The user pulls this part out of a pump to release the air from a training glove, often with a weak or damp hand. It also protects the end of the air ribbon, against tugs of 30 N.

Datum: the rear face of a rigid PVC nozzle bar, x toward the pump. The bar is 29.6 x 5.4 mm and 2 mm thick. From it five nozzles, up to 4.3 mm across at the root and 6.05 mm apart in one row, run forward to x = 15. The last 9 mm must stand free for the pump's socket. Behind the bar comes the soft PVC ribbon, 30.2 mm wide and 6 mm thick, swollen to 6.3 mm where it is pushed on the bar. The pump's surround has one round and one square end, so the part must show which way it goes.

It is never opened again. Annual need: 20,000.

Ribbon and bar are both PVC, so a PVC body can be solvent-welded over them and needs no screws or clips. It is injection moulded, parted along its narrow sides, with a side core for the pocket.

The body is 32 mm long and tapers from 35 to 32.8 mm in width, 8.8 mm thick. Its pocket, 30.9 x 6.7 mm at the mouth, takes 26 mm of ribbon and then the bar, with about 1 mm of wall above and below. The last 4 mm is solid except for five 4.8 mm holes, so the front face stops 6 mm ahead of the datum and 9 mm of nozzle stands free.

Eight ribs, 1.8 mm wide, give a damp hand its grip. The rear one is a larger flange, 38.5 x 12 mm, for the fingers to pull against. One narrow side is rounded and the other nearly square, to match the pump. That fit has to be tried on the socket.

The part in CadQuery (millimetres):

```python
"""Plug body. x = 0 is its own rear face; the brief's datum, the rear face of the nozzle bar, lies at x = 26."""

import cadquery as cq

tube_pitch = 6.05
swollen_d = 6.3  # the tube over a plain spigot
lanes = [k * tube_pitch for k in (2, 1, 0, -1, -2)]  # thumb to little finger
draft = 1
plug_len, plug_rear_w, plug_front_w, plug_t = 32, 35, 32.8, 8.8
rib_count, rib_t, rib_h, flange_w, flange_t = 8, 1.8, 1.3, 38.5, 12
nozzle_d = 4
plug_pocket = 26
bar_t = 2
nozzle_play = 0.4


def plug_pocket_shape():
    """The room for the ribbon, the nozzle bar and the nozzles."""
    room = (
        cq.Workplane("YZ")
        .slot2D(4 * tube_pitch + swollen_d + 0.4, swollen_d + 0.4)
        .extrude(plug_pocket + bar_t, taper=draft / 2)
    )
    nozzles = (
        cq.Workplane("YZ")
        .workplane(offset=plug_pocket + bar_t)
        .pushPoints([(y, 0) for y in lanes])
        .circle(nozzle_d / 2 + nozzle_play)
        .extrude(plug_len - plug_pocket - bar_t, taper=draft / 2)
    )
    return room.union(nozzles)


width = lambda x: plug_rear_w + (plug_front_w - plug_rear_w) * x / plug_len
plug = (
    cq.Workplane("XY")
    .polyline([(x, side * width(x) / 2) for x, side in ((0.5, -1), (plug_len - 0.5, -1), (plug_len - 0.5, 1), (0.5, 1))])
    .close()
    .extrude(plug_t / 2, taper=draft)
    .faces(">Z").edges(">Y").fillet(plug_t / 2 - 0.6)
    .faces(">Z").edges("<Y").fillet(1)
)
for k in range(rib_count):
    x, height = rib_t / 2 + k * (plug_len - rib_t) / (rib_count - 1), plug_t / 2 + rib_h if k else flange_t / 2
    rib = (
        cq.Workplane("XY")
        .moveTo(x, 0)
        .rect(rib_t, width(x) + 2 * rib_h if k else flange_w)
        .extrude(height, taper=draft)
        .faces(">Z").edges(">Y").fillet(height - 1)
        .faces(">Z").edges("<Y").fillet(0.5)
    )
    plug = plug.union(rib)
plug = plug.mirror("XY", union=True).cut(plug_pocket_shape())

result = plug
```
